On a camera drone, four of these hold a gimbal under its mounting plate on two carbon tubes of 10 mm outside and 8 mm bore, and two more act as stop collars on the same tubes. The plate's underside lies 9 mm above the tube's axis, and an M3 screw comes down through it directly over that axis, reaching 3.5 mm below the underside; the tube must be gripped and released from below with a key. The four share 33 N in a hard landing, outdoors, and 1,200 are needed a year.

A carbon tube with 1 mm walls shouldn't be held by a screw point, so the clamp closes round it. The bore is reamed to 10 mm and slit on one side by 1 mm. An M2.5 screw, 8.5 mm from the tube's axis, draws the slit shut from below; its lower hole is clear and its upper one tapped.

The flat top is 9 mm above the axis, to meet the plate. Over the bore there are 4 mm of metal, all tapped M3. The plate's screw uses 3.5 mm of that and stops short of the tube.

Each clamp carries only about 8 N, so 8 mm of length and a 2 mm wall round the bore are enough. The outline is the same all the way through, so 6061 is profiled and reamed from one side, then faced, tapped and slit. Chamfers at the bore's mouths keep the edge off the carbon. It is anodised, bore included, with only the threads masked: outdoors, bare aluminium would corrode against the carbon. A layer of 10 µm, half of it growing outward, narrows the bore by only about 0.01 mm, and the slit lets it give by that much.

The model, in CadQuery:

```python
"""Rail clamp. Is screwed under the gimbal plate; the pinch screw comes from -y."""

import math
import cadquery as cq

CLEAR = {2: 2.4, 2.5: 2.9, 3: 3.4, 4: 4.5}  # clearance holes by thread
LEAD_IN = 0.3
SLIT = 1
SKID_D = 10
CLAMP_T, CLAMP_D, CLAMP_H, CLAMP_PINCH, CLAMP_LUG_END, CLAMP_LUG = 8, 14, 9, 8.5, 11.5, 3


def slit_clamp(lug):
    """The rail lies along z, and the plate on +y."""
    r = CLAMP_D / 2
    joint = (math.sqrt(r**2 - lug**2), -lug)
    bore = cq.Workplane("XY").circle(SKID_D / 2).extrude(CLAMP_T / 2, both=True)
    slit = cq.Workplane("XY").box(CLAMP_D, SLIT, CLAMP_T, centered=(False, True, True))
    return (
        cq.Workplane("XY")
        .moveTo(-r, CLAMP_H)
        .lineTo(-r, 0)
        .threePointArc((0, -r), joint)
        .lineTo(CLAMP_LUG_END, -lug)
        .lineTo(CLAMP_LUG_END, CLAMP_H)
        .close()
        .extrude(CLAMP_T / 2, both=True)
        .edges("|Z")
        .edges(cq.selectors.NearestToPointSelector((*joint, 0)))
        .fillet(3.2)
        .cut(bore)
        .edges("%CIRCLE")
        .edges(cq.selectors.RadiusNthSelector(1))
        .chamfer(LEAD_IN)
        .cut(slit)
    )


body = slit_clamp(CLAMP_LUG)
pinch = cq.Workplane("XZ").center(CLAMP_PINCH, 0)
clamp = (
    body
    .cut(cq.Workplane("XZ").circle(1.5).extrude(-CLAMP_H))
    .cut(pinch.circle(2.5 / 2).extrude(CLAMP_H, both=True))
    .cut(pinch.circle(CLEAR[2.5] / 2).extrude(CLAMP_LUG))
    .cut(pinch.workplane(offset=CLAMP_LUG).circle(2.5).extrude(3))  # spot face
)

result = clamp
```
